- Houses the supply connections on a round motor.
- Datum: z from the motor's axis; x along the motor, y across, from the box's centre.
- Motor skin: radius 61 mm up to x 2, then narrowing by 0.8 mm over 44.
- M4 threads in the motor: (-15, -12.5) and (15, 12.5) hold the box; (-12.5, 10.5) takes the earth screw.
- Leads rise at (9, 0) through a grommet with a 15 mm head, up to z 63; its 9.5 mm sleeve goes on to z 66.5 and lines the hole in the box's floor.
- Foam seal 41 x 37 x 3 mm under the box, squeezed to 2.
- Terminal strip: 15 x 16.5 x 13 mm at (-2, -4), one M2.5 screw, wires along y.
- Conduit: 22.2 mm hole in the +y side.
- Flat lid, two M4 screws.
- Stay within 60 x 80 mm and below z 110.
- 3,000 a year.

A curved foot, a boss, a pad and thin walls in one piece suit die casting in A380; drilling and tapping follow in a jig. Walls are 3 mm with 2 degrees of draft.

The box is 52 x 70 mm at the top, z 102, with its floor at z 66. The conduit hole is centred at z 84, which leaves 6.9 mm of wall above and below it. Sideways it sits off the middle, at x -3: inside, the wall is flat only up to x 12.5, where a lid screw's boss begins, and a 1/2 in conduit locknut, about 28 mm across, needs 14 mm. From x 0 it would foul the boss by some 1.5 mm; from x -3 it reaches x 11 and clears the boss by 1.5 mm. Some 26 mm lies free between strip and conduit for wiring.

Underneath, a skirt follows the motor's skin, and a raised seat inside it squeezes the foam to 2 mm. A separate foot stands on the motor below the earth screw, so tightening that screw does not bend the floor.

The lead hole is 16.5 mm and clears the grommet's head. The strip sits on a 1 mm pad beside a rib that stops it turning. Two diagonal corners carry the lid's M4 threads and are cored out from outside below them, to keep the metal even.

CAD program (CadQuery, mm):

```python
"""Terminal box."""

import math
import cadquery as cq

DRAFT = 2
SLOPE = math.tan(math.radians(DRAFT))
UNC, PIPE = 9.525, 13.157  # 3/8-16 and R1/4
PITCH = {2.5: 0.45, 3: 0.5, 4: 0.7, 6: 1, UNC: 1.588, PIPE: 1.337}
TAP_DRILL = {2.5: 2.05, 3: 2.5, 4: 3.3, 6: 5, UNC: 8, PIPE: 11.8}
CLEAR = {3: 3.4, 4: 4.5, 6: 6.6, UNC: 10.5, PIPE: 13.5}
MOTOR_D = 122
TUBE_AT = 25
TUBE_L = 211
REAR_AT = TUBE_AT + TUBE_L
REAR_L = 44
REAR_TAPER = 0.8
LID_R = 5
LID_INSET = 5.5
LID_TAP = 8.5
BOX, BOX_AT, BOX_TOP = (52, 70), 234, 102
BOX_WALL = 3
BOX_FLOOR = 66
BOX_FLOOR_T = 2.5
BOX_SCREWS = [(-15, -12.5), (15, 12.5)]
LEAD_AT = 9
LEAD_HOLE = 16.5
PAD = (41, 37)
PAD_SET = 2
STRIP_AT, STRIP_PAD = (-2, -4), 1  # the terminal strip's free side faces the conduit entry
EARTH_AT, EARTH_D, EARTH_H, CONDUIT_D, CONDUIT_AT = (-12.5, 10.5), 9, 4, 22.25, 84
CONDUIT_X = -3  # keeps the conduit's locknut off the lid screw's boss
STRIP_L = 15  # length
STRIP_W = 16.5  # width, along the wires


def lid_screws(size):
    return [(s * (size[0] / 2 - LID_INSET), s * (size[1] / 2 - LID_INSET)) for s in (-1, 1)]


def boss_corners(size):
    return [(s * size[0] / 2, s * size[1] / 2) for s in (-1, 1)]


def level(z):
    return cq.Workplane("XY", origin=(0, 0, z))


def drill(body, places, z, d, depth):
    return body.cut(level(z).pushPoints(places).circle(d / 2).extrude(-depth))


def tap(body, places, z, d, depth):
    """Blind threads, drilled three pitches deeper."""
    body = drill(body, places, z, d, depth)
    return drill(body, places, z, TAP_DRILL[d], depth + 3 * PITCH[d])


def port_window(size, wall):
    """The opening under a lid, with a boss left in two corners."""
    return (
        cq.Sketch()
        .rect(size[0] - 2 * wall, size[1] - 2 * wall)
        .push(boss_corners(size))
        .rect(4 * LID_INSET, 4 * LID_INSET, mode="s")
        .reset()
        .vertices()
        .fillet(2.5)
    )


def saddle(r):
    """A round of radius r over the tube, which follows the rear shield's taper."""
    joint = REAR_AT - BOX_AT
    return (
        cq.Workplane("XY")
        .polyline([(-BOX[0], 0), (joint + REAR_L, 0), (joint + REAR_L, r - REAR_TAPER), (joint, r), (-BOX[0], r)])
        .close()
        .revolve(360, (0, 0, 0), (1, 0, 0))
    )


def box_casting():
    under = BOX_FLOOR - BOX_FLOOR_T
    # presses the base gasket; its foot bears under the earth screw
    seat = (
        level(under)
        .rect(BOX[0] - 2 * BOX_WALL, PAD[1])
        .extrude(-5, taper=DRAFT)
        .cut(saddle(MOTOR_D / 2 + PAD_SET))
        .union(level(under).center(*EARTH_AT).circle(EARTH_D / 2).extrude(-5, taper=DRAFT))
    )

    blank = cq.Sketch().rect(*BOX).vertices().fillet(LID_R)
    box = (
        level(BOX_TOP)
        .placeSketch(blank)
        .extrude(MOTOR_D / 2 - 12 - BOX_TOP, taper=DRAFT)
        .cut(level(BOX_TOP).placeSketch(port_window(BOX, BOX_WALL)).extrude(BOX_FLOOR - BOX_TOP, taper=DRAFT))
    )
    box = box.faces("|Z").faces(">Z[-2]").edges().fillet(1)

    box = box.union(level(BOX_FLOOR).center(*EARTH_AT).circle(EARTH_D / 2).extrude(EARTH_H, taper=DRAFT))
    # keeps the terminal strip from turning
    box = box.union(
        level(BOX_FLOOR)
        .center(STRIP_AT[0] - STRIP_L / 2 - 1.3, STRIP_AT[1])
        .rect(2, 10)
        .extrude(EARTH_H, taper=DRAFT)
    )

    # the strip's pad keeps its screw out of the base gasket
    strip_pad = (
        cq.Sketch()
        .push([STRIP_AT])
        .rect(STRIP_L + 2, STRIP_W)
        .reset()
        .push([(LEAD_AT, 0)])
        .circle(LEAD_HOLE / 2 + 1, mode="s")
        .reset()
    )
    box = box.union(level(BOX_FLOOR).placeSketch(strip_pad).extrude(STRIP_PAD, taper=DRAFT))

    # cores out the corners under the screw bosses
    cores = cq.Sketch().push(boss_corners(BOX)).rect(14, 14).reset().vertices().fillet(1.5)
    box = box.cut(level(BOX_TOP - LID_TAP - 4.5).placeSketch(cores).extrude(-40, taper=-DRAFT))

    # leaves a skirt that sits on the motor
    box = box.cut(level(under).placeSketch(port_window(BOX, BOX_WALL + 2)).extrude(-16, taper=-DRAFT))
    return box.union(seat).cut(saddle(MOTOR_D / 2))


box = box_casting()
box = drill(box, BOX_SCREWS, BOX_FLOOR, CLEAR[4], 12)
box = drill(box, [EARTH_AT], BOX_FLOOR + EARTH_H, CLEAR[4], 12)  # the earth screw threads into the frame tube
box = drill(box, [(LEAD_AT, 0)], BOX_FLOOR, LEAD_HOLE, 10)
box = drill(box, [STRIP_AT], BOX_FLOOR + STRIP_PAD, 2.5, 10)
box = tap(box, lid_screws(BOX), BOX_TOP, 4, LID_TAP)

# for 1/2 in conduit
conduit_seat = cq.Plane((CONDUIT_X, BOX[1] / 2 - (BOX_TOP - CONDUIT_AT) * SLOPE, CONDUIT_AT), (1, 0, 0), (0, 1, 0))
box = box.cut(cq.Workplane(conduit_seat).workplane(offset=1).circle(CONDUIT_D / 2).extrude(-3 * BOX_WALL))

result = box
```
